- Moving half of a drone arm's fold. It ends the arm tube, swings on an upright pin and carries a latch lever.
- Datum: x outward along the tube from the joint's face, y across, z along the pin.
- Arm tube: 25 x 0.7 mm, starting at x 24.
- Pin: 6 mm, at (0, 19.5). In the fixed half's slot, 17.6 mm high, the bearing faces for this part lie 16 mm apart, and disc springs squeeze it between them with 2 kN.
- The fixed half's face is 26.5 mm round. The arm swings 131 degrees.
- Latch lever: 12 mm wide, on a 2.5 mm pin at (20, -16). Its spring stands on the tube at x 40, round an M3 peg.
- A 16 x 8 mm plug and its wires pass along the axis.
- Thrust of 47 N acts 372 mm out.
- The same piece must serve left and right, upright and inverted. 800 a year.

At the joint the moment is 47 N x 0.372 m = 17.5 N m, and the eye is under a constant 2 kN squeeze, so I mill this from 7075-T6.

A 28 mm spigot, 23.3 mm across, is bonded into the tube. The plug's diagonal is 17.9 mm, so the bore is 20 mm. That still leaves 1.65 mm of spigot wall: about 29 MPa at its root. The bore's mouth is rounded by 1.5 mm where the wires bend in the fold.

The tongue is 16 mm high and ends in a 12 mm round eye with 3 mm of metal about the pin. Large fillets blend it into the collar. On the far side a block is slotted to 12.12 mm as a fork for the lever. An M3 hole at x 40 takes the spring's peg.

Everything is symmetric about z = 0, so turning the piece over gives the other hand.

The part in CadQuery (millimetres):

```python
"""Fold head."""

import math
import cadquery as cq

COLLAR_D = 26.5
SPIGOT_D = 23.3
SPIGOT = 28
HINGE_BORE = 20
MOUTH_R = 1.5
HEAD_L = 24
PIN_Y, PIN_D, KNUCKLE_R, TONGUE, TONGUE_L, CORNER_R = 19.5, 6, 6, 16, 16, 2.6
SIDE_PLAY = 0.06
LATCH_PIVOT = (20, -16)
LATCH_PIN_D = 2.5
LATCH_NARROW = 12
LATCH_BLOCK = (-19, 9)
LUG_FLOOR = -12
LUG_SLOT_X = 14
SPRING_X = 40


def tangent_from(point, r, way):
    """Where a line from point touches the circle r about the origin."""
    a = math.atan2(point[1], point[0]) + way * math.acos(r / math.hypot(*point))
    return r * math.cos(a), r * math.sin(a)


def wing(y, z, r=COLLAR_D / 2):
    """Corners of a block that stands out from the circle r to y, z high each way, with flanks tangent to it."""
    ty, tz = tangent_from((abs(y), z), r, 1)
    ty = math.copysign(ty, y)
    return [(ty, -tz), (y, -z), (y, z), (ty, tz)]


block = wing(*LATCH_BLOCK)
head = (
    cq.Workplane("YZ")
    .polyline(block)
    .threePointArc((COLLAR_D / 2, 0), block[0])
    .close()
    .extrude(HEAD_L)
)

# tongue
root = (
    cq.Workplane("YZ")
    .circle(COLLAR_D / 2)
    .extrude(TONGUE_L)
    .union(
        cq.Workplane("YZ")
        .center((PIN_Y + KNUCKLE_R) / 2, 0)
        .rect(PIN_Y + KNUCKLE_R, TONGUE)
        .extrude(TONGUE_L)
    )
    .edges("|X and (not >Y)")
    .fillet(7.1)
)
knuckle = cq.Workplane("XY").center(0, PIN_Y).circle(KNUCKLE_R).extrude(TONGUE / 2, both=True)

spigot = (
    cq.Workplane("YZ")
    .workplane(offset=HEAD_L)
    .circle(SPIGOT_D / 2)
    .extrude(SPIGOT)
    .faces(">X")
    .edges()
    .chamfer(0.5)
)
bore = cq.Workplane("YZ").circle(HINGE_BORE / 2).extrude(60, both=True)

head = head.union(root).union(knuckle).union(spigot).cut(bore)
head = head.edges(cq.selectors.NearestToPointSelector((0, 0, 0))).fillet(MOUTH_R)
head = head.faces(">X").edges(cq.selectors.RadiusNthSelector(0)).chamfer(0.5)

# fork for the latch
fork = (
    cq.Workplane("XZ", origin=(0, LUG_FLOOR, 0))
    .center(LUG_SLOT_X + 10, 0)
    .rect(20, LATCH_NARROW + 2 * SIDE_PLAY)
    .extrude(10)
    .edges("|Y")
    .fillet(CORNER_R)
)
pin = cq.Workplane("XY").center(0, PIN_Y).circle(PIN_D / 2).extrude(15, both=True)
latch_pin = cq.Workplane("XY").center(*LATCH_PIVOT).circle(LATCH_PIN_D / 2 + 0.015).extrude(15, both=True)
spring = cq.Workplane("XZ", origin=(SPRING_X, 0, 0)).circle(1.5).extrude(13)

result = head.cut(fork).cut(pin).cut(latch_pin).cut(spring)
```
